- Closes a folding quadcopter's body from above, holds its arms down and carries a sensor turret.
- Datum: floor under the rotor centre; nose −y; mm.
- Lower shell: seam z 35.7 ahead of y 12, z 27.5 behind y 21. Posts with 4.0 sockets, 1.2 deep, and 1.7 screws from below: (±26, −35) top z 41.4; (±26.7, 36.5) top z 20.1; (±14.5, −42.8) top z 39.5. Slots through its floor for the tabs of the arm stops: x ±28.6 outward, y −46.9 to −43.5. Tabs inside the tail's walls: outer faces x ±18.25, y 52 to 56 and 61 to 65, top z 30.
- Arm rings, 11 across, turn on the first two pairs; tops z 41.3 and 20.0. They may lift 0.1.
- Detent leaves, one to a ring: upright spring strips 6.2 to 6.6 inboard of the hinge's axis, tops level with the ring.
- Motor wires, three of 0.8 to an arm: they pass behind each front hinge, below z 43 at x ±19, and ahead of each rear one.
- Front beams, 9 wide near the hinge and 12 farther out, underside z 36.5, top rising from z 43.4 beside the ring to 45.3 at 18 out, swing back 116° from 30° ahead of square, and stop here at both ends.
- Turret: flat at z 50.5, axis (0, −11); drive 24.2 wide, y −25.5 to −6.9; screws (6, −28.2), (−7, 13).
- Nose band: 56.4 wide, top z 42.8.
- Chevrons, glued in from below: two strokes a side, between x 22 and 27.6, y −49.9 and −38.
- Button: 7 mm cap at (0, 42), top z 48; mounted at (0, 26).
- Load: 5 N vertically at a motor, 78 mm out.
- 60,000 a year.

The arms decide the inside of this shell. Ribs 1.3 mm thick come down from the roof to 0.1 mm above each ring, and between them a boss enters the hinge post and takes the screw. The ribs are thicker than the roof, which is 1.1 to 1.2 mm; the usual limit for a rib there is about 0.7, so sinks will show outside.

An open front arm leans on a pillar close to its hinge. The force there is much larger than at the motor, so a web ties the pillar to the hinge's boss, and a tab at its foot keys into the lower shell. A second rib, 40 mm along the beam, stops the folded arm.

I mould it in ABS. The side windows for the arms and the notch for the nose band run down to the seam, so the core forms them and no slide is needed.

The turret stands on a raised flat with an opening for its drive. The button's hole is 7.5 mm, which leaves 0.25 all round, and its arm sits on a peg under the roof.

CAD program (CadQuery, mm):

```python
"""Upper shell."""

import math
import cadquery as cq

WALL = 1.1
BODY_WALLS = 1.1  # the body's sides and roof are so many walls thick
DRAFT, FINE_DRAFT = 1.0, 0.5
GAP = 0.1  # on each side of covers, inserts and pegs
LEAD_IN = 0.3

BODY_SCREW = dict(length=5, pilot=1.35, clear=2.0, boss=3.8)
SEAM_Z = 35.7
TAIL_SEAM_Z = 27.5
SEAT_Z = 50.5
NOSE_Y = -64
TAIL_Y = 68
SPINE_X = 19.6
KNEE, NOSE_CORNER = (18, -62.6), (30.2, -55.2)
NOSE = [(0, NOSE_Y, 150), (*KNEE, 6), (*NOSE_CORNER, 2.5)]
PLAN = [*NOSE, (32.6, -30, 120), (32.2, -6.5, 3), (19.45, 19, 4), (19.45, TAIL_Y, 1.3)]
SEAM = [(-80, SEAM_Z), (12, SEAM_Z), (21, TAIL_SEAM_Z), (90, TAIL_SEAM_Z)]  # y, z
CREASE_X, SHOULDER_X = 18, 36
ROOF = [(-66, 45.5, 44.8, 42.1), (-38.5, 47.8, 47.2, 45.0), (-11, 48.8, 48.3, 46.9), (16.5, 48.8, 48.3, 47.1), (44, 48.0, 47.5, 46.4), (71.5, 46.5, 46.0, 44.9)]
SPOILER = [(55.5, 44.5), (58.5, 48.1), (72, 47.2), (72, 41.5), (55.5, 41.5)]  # y, z
EDGE_R = 0.8
HUMP_Z = (45.7, 47.7, 49.6)  # its foot, the top of its steep rim, and its top
HUMP_FOOT = [(0, -54.8, 30), (10.4, -52.6, 3), (16.2, -43.3, 5), (18.4, -16, 40), (17.8, 20, 8), (11, 29, 5)]
HUMP_RIM = [(0, -53.3, 30), (9.5, -51.2, 3), (14.9, -42.4, 5), (17.8, -16, 40), (17.3, 19, 8), (10.5, 26.5, 5)]
HUMP_TOP = [(0, -49, 30), (8.5, -47, 3), (13.6, -41, 5), (17.3, -16, 40), (16.8, 18, 8), (10, 24, 5)]
SEAT = [(0, -48.2, 24), (11.4, -43.2, 1.5), (16.9, -16, 40), (16.3, 16, 6), (9, 22, 6)]
VENTS, VENT_PITCH, VENT_Y, VENT_R = 12, 1.65, (-54.4, -52.2), 26
VENT_END = 1.3  # the grille's ends are cut off at a slant, so the outer slots are shorter
VENT_W = 0.55  # leaves bars that fill
BROW = cq.Plane((0, -63.8, 44.1), (1, 0, 0), (0, -0.42, 1))
BROW_X = 13
SCOOP = cq.Plane((24.7, -34, 46.8), (1, 0, -0.11), (0.11, -0.16, 1))
SCOOP_FLOOR = [(-3.0, -17.6), (2.6, -16.4), (4.2, 3), (-4.6, 3)]
CHEVRON = [[(27.6, -38), (26.9, -38), (25.6, -45.2), (22.3, -46.2), (22.3, -47.2), (27, -46.8)], [(22, -49.9), (26.8, -49.4), (26.8, -48.3), (22, -48.8)]]
ARM_WINDOW = [(-42, 21.5), (-41.7, 43.9), (-33, 44.1), (-18, 45.7), (20, 45.7), (20.3, 21.5)]  # y, z
EAR = [(15, 20.6), (22, 22), (33.5, 29.5, 5), (33.5, 45, 2), (27.5, 46.5), (21.5, 51), (15, 52)]  # housing of a rear hinge
EAR_TOP_Z = 30.9
EAR_LEAN = 22
NOSE_SCREW, NOSE_POST_Z = (14.5, -42.8), 39.5  # a driver reaches it from below, beside the camera under the nose and behind its side mounts
NOSE_RIB_Y, NOSE_RIB_Z = (-59.5, -36), 42.5  # through that screw's boss, and holds the nose down
BAND_X = 28.3
BAND_TOP_Z = 42.9
END_PLAY = 0.1
SPIGOT_H = 1.2
RIB_T = 1.3
FOLD_STOP_X = 40  # where a folded front beam meets the body
PILLAR = [(5.7, 0.5), (6.8, 0), (10, 0)]  # the face that stops an open front arm: along the arm, and off its side
PILLAR_Y, PILLAR_TAB = -47.5, (28.7, 30.8, -46.8, -43.6)
PILLAR_TIE = [(27.8, -45), (29.1, -45), (29.1, -36.6), (27.3, -34.6), (26.4, -36.2), (27.8, -37.4)]  # from the stop to the hinge's boss
LEAF_BACK = 7.3

# ribs: direction and reach of the ribs that hold the ring down; the wires pass outside the short one
FRONT = dict(pivot=(26, -35), z=36.5, sweep=-30, fold=116, ring_h=4.8,
             plan=((3.7, 4.5), (9, 4.5, 6), (15, 6, 12), (68.5, 6, 4), (73, 8.2)),
             ribs=((-105, 5.2), (105, 4.2)))
REAR = dict(pivot=(26.7, 36.5), z=13, ring_h=7, ribs=((65, 5.2), (-100, 4.2)))
TURRET_Y = -11
SEAT_HOLE = [(12.4, -14.8, 2), (12.4, 4.4, 2)]
TURRET_SCREWS = [(6, -17.2), (-7, 24)]
FLIGHT_AT = (0, 25, 32)
SWITCH_AT = (0, 17)
BUTTON_D = 7
BUTTON_LEAF = 16
BUTTON_Z = 45.1
FORWARD = "XZ"  # x, z; its normal points to the nose
SIDEWAYS = "YZ"  # y, z


def slope(angle):
    return math.tan(math.radians(angle))


def rect(x0, x1, y0, y1):
    return [(x0, y0), (x1, y0), (x1, y1), (x0, y1)]


def about_y(half):
    return [*half, *((-x, *rest) for x, *rest in reversed(half) if x)]


def closed(line, level):
    """An open line, closed down or up to a level."""
    return [*line, (line[-1][0], level), (line[0][0], level)]


def pair(at):
    return [at, (-at[0], *at[1:])]


def sketch(corners, z=0, inset=0, plane="XY"):
    """The outline at height z, with its sides moved in by inset."""
    points = [cq.Vector(*c[:2]) for c in corners]
    sense = math.copysign(1, sum(a.cross(b).z for a, b in zip(points, points[1:] + points[:1])))
    bends = []
    for k, (point, corner) in enumerate(zip(points, corners)):
        come, go = (point - points[k - 1]).normalized(), (points[(k + 1) % len(points)] - point).normalized()
        turn = math.atan2(come.cross(go).z, come.dot(go))
        inward = cq.Vector(0, 0, sense).cross(come + go).normalized()
        point = point + inward * (inset / math.cos(turn / 2))
        convex = math.copysign(1, turn * sense)
        r = max(corner[2] - convex * inset, 0.15) if corner[2:] else 0
        reach, rise = r * math.tan(abs(turn) / 2), r / math.cos(turn / 2) - r
        bends.append((point - come * reach, point + inward * (convex * rise), point + go * reach))
    line = cq.Workplane(plane).workplane(offset=z).moveTo(bends[0][0].x, bends[0][0].y)
    for k, (start, middle, end) in enumerate(bends):
        if k:
            line = line.lineTo(start.x, start.y)
        if start != end:
            line = line.threePointArc(middle, end)
    return line.close()


def loft(sections, ruled=False):
    return cq.Workplane(obj=cq.Solid.makeLoft([section.val() for section in sections], ruled))


def pad(corners, z0, z1, draft=0, inset=0, at=None, plane="XY", both=False):
    """Extrudes an outline from z0 to z1, narrowing that way by the draft. It is true to size at z0, or at `at`; both adds its mirror image."""
    way = math.copysign(slope(draft), draft * (z1 - z0))
    start, end = (sketch(corners, z, inset + (z - (z0 if at is None else at)) * way, plane) for z in (z0, z1))
    solid = loft([start, end], ruled=True) if draft else start.extrude(z1 - z0)
    return solid.mirror("YZ", union=True) if both else solid


def turned(profile, places):
    """Revolves a profile of (radius, z) about the vertical, at each of the places."""
    solid = sketch(profile, plane="XZ").revolve(360, (0, 0, 0), (0, 1, 0))
    return cq.Workplane(obj=cq.Compound.makeCompound([solid.translate((x, y, 0)).val() for x, y in places]))


def post(places, d, z0, z1, draft=FINE_DRAFT, lead=0):
    """Round bosses, d across at z0 and narrowing toward z1, with a chamfer at the tip."""
    r = d / 2 - abs(z1 - z0) * slope(draft)
    tip = [(r, z1 - math.copysign(lead, z1 - z0)), (r - lead, z1)] if lead else [(r, z1)]
    return turned([(0, z0), (d / 2, z0), *tip, (0, z1)], places)


def bore(places, d, z0, z1, lead=0):
    """Round holes with their mouth at z0, and a chamfer there."""
    mouth = [(d / 2 + lead, z0), (d / 2, z0 + math.copysign(lead, z1 - z0))] if lead else [(d / 2, z0)]
    return turned([(0, z0), *mouth, (d / 2, z1), (0, z1)], places)


def screw_boss(body, places, screw, face, root, grip=WALL):
    """Adds bosses from root to face, cored for a screw that has first passed through grip."""
    way = math.copysign(1, root - face)
    return (
        body
        .union(post(places, screw["boss"] + 2 * abs(root - face) * slope(DRAFT), root, face, DRAFT))
        .cut(bore(places, screw["pilot"], face, face + way * (screw["length"] - grip + 0.5), 0.15))
    )


def frame(at, angle):
    return cq.Plane(at, (math.cos(math.radians(angle)), math.sin(math.radians(angle)), 0), (0, 0, 1))


def roof_section(y, middle, crease, edge, inset):
    crown = (crease + edge) / 2 + 0.2
    shoulder = (CREASE_X + SHOULDER_X) / 2
    return (
        cq.Workplane("XZ", origin=(0, y, -inset))
        .moveTo(-CREASE_X, crease)
        .threePointArc((0, middle), (CREASE_X, crease))
        .threePointArc((shoulder, crown), (SHOULDER_X, edge))
        .lineTo(SHOULDER_X, 15)
        .lineTo(-SHOULDER_X, 15)
        .lineTo(-SHOULDER_X, edge)
        .threePointArc((-shoulder, crown), (-CREASE_X, crease))
        .close()
    )


def upper_skin(inset=0):
    """The upper body as one solid, with every face moved in by inset."""
    spoiler = pad(SPOILER, -SPINE_X, SPINE_X, inset=inset, plane=SIDEWAYS).intersect(
        pad(about_y(PLAN), SEAM_Z, SEAT_Z, DRAFT, BODY_WALLS * inset + 0.25))
    skin = loft([roof_section(*row, BODY_WALLS * inset) for row in ROOF]).intersect(
        pad(about_y(PLAN), TAIL_SEAM_Z - 2, SEAT_Z, DRAFT, BODY_WALLS * inset, at=SEAM_Z))
    if not inset:
        walls = skin.faces().filter(lambda f: f.BoundingBox().zlen > 10)
        skin = walls.edges().filter(lambda e: e.BoundingBox().zmin > SEAM_Z).fillet(EDGE_R)
    hump = loft([sketch(about_y(HUMP_FOOT), HUMP_Z[0] - BODY_WALLS * inset, 0.8 * inset),
                 sketch(about_y(HUMP_RIM), HUMP_Z[1] - 0.9 * inset, 0.9 * inset),
                 sketch(about_y(HUMP_TOP), HUMP_Z[2] - BODY_WALLS * inset, inset)], ruled=True)
    return (
        skin
        .union(spoiler)
        .union(hump)
        .union(pad(about_y(SEAT), HUMP_Z[2] - 0.5 - inset, SEAT_Z - inset, 12, 1.2 * inset, at=HUMP_Z[2] - inset))
        .cut(pad(rect(-BROW_X, BROW_X, -3, 9), -inset, 2, -60, -0.3 * inset, plane=BROW))
        .cut(pad(SCOOP_FLOOR, -inset, 2.5, -45, -1.2 * inset, plane=SCOOP, both=True))
        .union(pad(EAR, TAIL_SEAM_Z - 1, EAR_TOP_Z - inset, EAR_LEAN, BODY_WALLS * inset, at=TAIL_SEAM_Z, both=True))
    )


def band_outline(low):
    return about_y([(BAND_X + (BAND_TOP_Z - low) * slope(DRAFT), low), (BAND_X, BAND_TOP_Z, 1.2)])


def upper_openings():
    """The notch for the nose band and the windows of the front arms."""
    return (
        pad(band_outline(SEAM_Z - 2), -NOSE_CORNER[1] - 0.6, -NOSE_Y + 2, plane=FORWARD)
        .union(pad(ARM_WINDOW, SPINE_X, SHOULDER_X + 2, plane=SIDEWAYS, both=True))
        .union(pad([beside(FRONT, s, y) for s, y in rect(3, 13, -root_side(FRONT), 0)], ARM_WINDOW[0][1], ARM_WINDOW[1][1], DRAFT, at=FRONT["z"], both=True))
    )


def beside(arm, s, y):
    """The point of the body at s, y of an open left arm."""
    c, n = math.cos(math.radians(arm["sweep"])), math.sin(math.radians(arm["sweep"]))
    return arm["pivot"][0] + s * c - y * n, arm["pivot"][1] + s * n + y * c


def root_side(arm):
    return arm["plan"][0][1] + 0.02


def ring_top(arm):
    return arm["z"] + arm["ring_h"] + END_PLAY


under_seam = pad(closed(SEAM, -30), -70, 70, plane=SIDEWAYS)
button = (FLIGHT_AT[0] + SWITCH_AT[0], FLIGHT_AT[1] + SWITCH_AT[1])

face = [beside(FRONT, s, -root_side(FRONT) - off) for s, off in PILLAR]
folded, beam = frame((*FRONT["pivot"], FRONT["z"]), FRONT["sweep"] + FRONT["fold"]), FRONT["plan"][2][1] + 0.02
inside = (
    pad(rect(SPINE_X - 1.6, SPINE_X - 0.05, -20.1, 20), SEAT_Z - 2, TAIL_SEAM_Z, FINE_DRAFT, both=True)  # wall behind the folded arm
    .union(pad(rect(SPINE_X - 1.6, SPINE_X - 0.05, -44, -19.8), SEAT_Z - 2, ring_top(FRONT) + 2, FINE_DRAFT, both=True))  # the motor wires pass under this
    .union(pad(closed(face, PILLAR_Y), SEAM_Z - 1, SEAT_Z - 2, -DRAFT, at=FRONT["z"], both=True))  # open stop
    .cut(under_seam)
    .union(pad(rect(*PILLAR_TAB), SEAM_Z + 0.5, SEAM_Z - WALL, both=True))  # keys the stop into the lower shell
    .union(pad(PILLAR_TIE, ring_top(FRONT), SEAT_Z - 2, -FINE_DRAFT, both=True))
    .union(pad(rect(FOLD_STOP_X, FOLD_STOP_X + 1.4, beam, beam + 4), SEAT_Z - 2 - FRONT["z"], -0.4, FINE_DRAFT, at=0, plane=folded, both=True))  # folded stop
)
for arm, top in ((FRONT, SEAT_Z - 2), (REAR, EAR_TOP_Z)):
    for angle, reach in (*arm["ribs"], (180, LEAF_BACK - 0.4)):  # the last also holds the leaf down
        inside = inside.union(pad(rect(0, reach, -RIB_T / 2, RIB_T / 2), ring_top(arm), top, -FINE_DRAFT, plane=frame((*arm["pivot"], 0), angle), both=True))
    inside = screw_boss(inside, pair(arm["pivot"]), BODY_SCREW, ring_top(arm) - SPIGOT_H, top)
inside = inside.union(pad(rect(NOSE_SCREW[0] - RIB_T / 2, NOSE_SCREW[0] + RIB_T / 2, *NOSE_RIB_Y), NOSE_RIB_Z, SEAT_Z - 2, -FINE_DRAFT, both=True))
inside = screw_boss(inside, pair(NOSE_SCREW), BODY_SCREW, NOSE_POST_Z - SPIGOT_H, SEAT_Z - 2)
inside = (
    inside
    .union(post([(button[0], button[1] - BUTTON_LEAF)], 4, SEAT_Z - 2, BUTTON_Z + WALL))
    .union(post([(button[0], button[1] - BUTTON_LEAF)], 2, BUTTON_Z + WALL, BUTTON_Z - 1.4, 0, LEAD_IN))
)

bounds = upper_skin(WALL / 2).union(
    pad(rect(SPINE_X, SHOULDER_X, EAR[0][1], EAR[-1][1]), REAR["z"], TAIL_SEAM_Z + 1, both=True))

shell = (
    upper_skin()
    .cut(upper_skin(WALL))
    .cut(under_seam)
    .cut(upper_openings())
    .union(inside.intersect(bounds))
)
for k in range(VENTS):
    x = (k - (VENTS - 1) / 2) * VENT_PITCH
    y = VENT_Y[0] + VENT_R - math.sqrt(VENT_R**2 - x**2)
    length = VENT_Y[1] - VENT_Y[0] if 0 < k < VENTS - 1 else VENT_END
    shell = shell.cut(pad(rect(x - VENT_W / 2, x + VENT_W / 2, y, y + length), HUMP_Z[0] - 1.5, SEAT_Z))
for stroke in CHEVRON:
    shell = shell.cut(pad(stroke, BAND_TOP_Z - 0.4, SEAT_Z, inset=-GAP, both=True))
seat = (0, TURRET_Y, SEAT_Z)
shell = (
    shell
    .cut(pad(about_y(SEAT_HOLE), -1.5, 1).translate(seat))
    .cut(bore(TURRET_SCREWS, BODY_SCREW["clear"], 1, -1.5).translate(seat))
    .cut(bore([button], BUTTON_D + 0.5, SEAT_Z, BUTTON_Z))
)

result = shell
```
